A walking toy's gear train needs a slip point, so that a child can hold a leg without stalling the motor. This part is the output side of that clutch. Axial positions count from the floor of the driving wheel's recess.

- Driving wheel, of acetal: recess 9.4 mm across, 1.5 deep. On its floor stand twelve ramps, 0.5 high, from radius 2.6 to 4.3, with 40 degree flanks and 5 degree lands.
- A 5.5 N spring pushes the wheel toward this part. Slip is wanted at about 24 mN m, either way.
- Output: three 28-tooth gears, module 0.5, 20 degrees, profile shift -0.35, centres 9.5 mm away, faces from 2.0 to 4.5.
- This part turns with a 2 mm steel pin, knurled to 2.15 from 1.7 to 4.5. The wheel turns and slides on the pin, with a 2.1 mm bore.
- Housing wall at 5.15.
- Greased, indoors; 200,000 a year.

The part has to slip on one face and drive three gears with the other end, so it is a disc and a pinion in one acetal moulding. The wheel's ramps are acetal too, a pair that squeaks and wears when dry, so they need their grease.

A 9.5 mm centre distance with 28 teeth leaves 10 teeth here. A profile shift of +0.35 matches the wheels' -0.35 and thickens the roots, which keeps 1.06 mm between root and bore. The teeth are 3.5 mm long and cover the gears' whole faces.

The disc is 8.8 mm across, 0.3 clear of the recess all round. Its twelve ramps fill the gaps between the wheel's. Their tips are drawn 0.02 mm short of the floor; the spring closes that gap, and the flanks carry the torque. With a friction of 0.2 they let go at 5.5 x 3.45 x tan(40 + 11.3) = 24 mN m.

The 1.98 mm bore presses on the pin, and the knurl bites into it. The mould parts between disc and teeth.

The part in CadQuery (millimetres):

```python
"""Clutch pinion. Its axis is Z, and the floor of the wheel's recess lies at z = 2.7."""

import math
import cadquery as cq

PIN_TIGHT = 1.98
MODULE, PINION, SHIFT, FACE_W = 0.5, 10, 0.35, 2.5
CLUTCH_X = 1.7
CASE_IN = 7.85
CLUTCH_RING = 4.7
CLUTCH_FLOOR = CLUTCH_X + 1
RAMPS = 12
RAMP_R = (2.6, 4.3)
RAMP_H = 0.5
RAMP_LAND = 5


def sin(a):
    return math.sin(math.radians(a))


def cos(a):
    return math.cos(math.radians(a))


def tan(a):
    return math.tan(math.radians(a))


def polar(r, a):
    return r * cos(a), r * sin(a)


def teeth(count, shift, z0, z1):
    """Involute teeth of 20 degrees, one of them along +X."""
    pitch = MODULE * count / 2
    base, root, tip = pitch * cos(20), pitch + MODULE * (shift - 1.25), pitch + MODULE * (shift + 1)

    def involute(r):
        a = math.acos(min(base / r, 1))
        return math.degrees(math.tan(a) - a)

    at_base = math.degrees(MODULE * (math.pi / 2 + 2 * shift * tan(20)) / (2 * pitch)) + involute(pitch)
    step = 360 / count
    flank = [(r, at_base - involute(r)) for r in (base, (base + tip) / 2, tip)]
    profile = cq.Workplane("XY", origin=(0, 0, z0))
    for k in range(count):
        up, down = ([polar(r, k * step + way * a) for r, a in flank] for way in (-1, 1))
        foot, heel = (polar(root, k * step + way * flank[0][1]) for way in (-1, 1))
        profile = profile.lineTo(*foot) if k else profile.moveTo(*foot)
        profile = (
            profile.lineTo(*up[0])
            .threePointArc(up[1], up[2])
            .lineTo(*down[2])
            .threePointArc(down[1], down[0])
            .lineTo(*heel)
        )
    return profile.close().extrude(z1 - z0)


def bore(d, z0, z1, size=0.15):
    """A hole of diameter d with a chamfer at each mouth."""
    r = d / 2
    return (
        cq.Workplane("XZ")
        .polyline([(0, z0), (r + size, z0), (r, z0 + size), (r, z1 - size), (r + size, z1), (0, z1)])
        .close()
        .revolve(360, (0, 0, 0), (0, 1, 0))
    )


def ramp(root, tip):
    """One tooth of the clutch, from its root's height to its tip's."""
    base, land = 180 / RAMPS - RAMP_LAND / 2, RAMP_LAND / 2
    corners = ((-base, root), (base, root), (land, tip), (-land, tip))
    wires = [cq.Wire.makePolygon([cq.Vector(*polar(r, a), z) for a, z in corners], close=True) for r in RAMP_R]
    return cq.Workplane(obj=cq.Solid.makeLoft(wires, True))


low, high = CLUTCH_FLOOR + RAMP_H + 0.02, CLUTCH_X + FACE_W
top = CASE_IN - 0.15

part = cq.Workplane("XY", origin=(0, 0, low)).circle(CLUTCH_RING - 0.3).extrude(high - low)
part = part.union(teeth(PINION, SHIFT, high, top))

tooth = ramp(low, low - RAMP_H)
for k in range(RAMPS):
    part = part.union(tooth.rotate((0, 0, 0), (0, 0, 1), (k + 0.5) * 360 / RAMPS))

result = part.cut(bore(PIN_TIGHT, low, top))
```
